A caged ladder travels with a portal machine. Its two stiles hang from the column, and each needs a hold at the lower end, on the portal's steel foot.

Measured outward from the foot's flat face and up from the floor:
- the stile's screw, an M10 that comes through the stile from the side, is at 60 mm out and 475 mm up;
- the stile is 40 mm wide in the outward direction, and its flat inner face bears on this part;
- the foot's face starts at 440 mm, and a removable cover begins at 510 mm;
- a 25 mm rung passes at 523 mm.

Worst load: 1500 N on one rung, half of it on each stile, taken by this hold alone. 40 a year.

A short cantilever is all this needs: 40 × 10 mm S235 flat bar, sawn 80 mm long and welded upright to the foot by its end.

At 80 mm it reaches the stile's outer edge, so the whole 40 mm of stile bears on it. The M10 thread is cut straight through at 60 mm. Ten millimetres of steel gives it one diameter of grip, and no nut has to be held between the stiles.

The 40 mm height stands on edge against the load. 750 N × 60 mm over 10 × 40²/6 = 2667 mm³ is 17 MPa at the weld. It spans 455 to 495 mm, which leaves 15 mm to the foot's lower edge, 15 mm to the cover and 16 mm to the rung.

The model, in build123d:

```python
"""Foot tab. x runs outward from the foot's face, y up from the screw's height, 475 mm above the floor."""

from build123d import *

GAUGE = 6700
FOOT_W = 340
LADDER_X = 3580
TAB = (160, 70, 10)
FOOT_TAB = (80, 40, TAB[2])
DOWN = (Align.CENTER, Align.CENTER, Align.MAX)
CUT = Mode.SUBTRACT


def outline(points):
    """A polygon; a third value rounds that corner."""
    with BuildSketch() as sketch:
        Polygon(*[p[:2] for p in points], align=None)
        for x, y, radius in (p for p in points if len(p) == 3):
            fillet(sketch.vertices().sort_by_distance((x, y, 0))[0], radius)
    return sketch.sketch


def slab(shape, amount, plane=Plane.XY, mode=Mode.ADD, both=False):
    """Extrudes a sketch, or the polygon through a list of points, from the plane."""
    extrude(plane * (outline(shape) if isinstance(shape, list) else shape), amount, dir=plane.z_dir, mode=mode, both=both)


def rectangle(w, h, radius, at=(0, 0)):
    return [(at[0] + a * w / 2, at[1] + b * h / 2, *([radius] if radius else [])) for a, b in ((-1, -1), (1, -1), (1, 1), (-1, 1))]


def drill(plane, spots, d, depth):
    with Locations(plane), Locations(*spots):
        Cylinder(d / 2, depth, align=DOWN, mode=CUT)


FOOT_TAB_X = (GAUGE + FOOT_W) / 2

with BuildPart() as part:
    slab(rectangle(*FOOT_TAB[:2], 0, (FOOT_TAB[0] / 2, 0)), FOOT_TAB[2])
    drill(Plane.XY.offset(FOOT_TAB[2]), [(LADDER_X - FOOT_TAB_X, 0)], 10, FOOT_TAB[2])

result = part.part
```
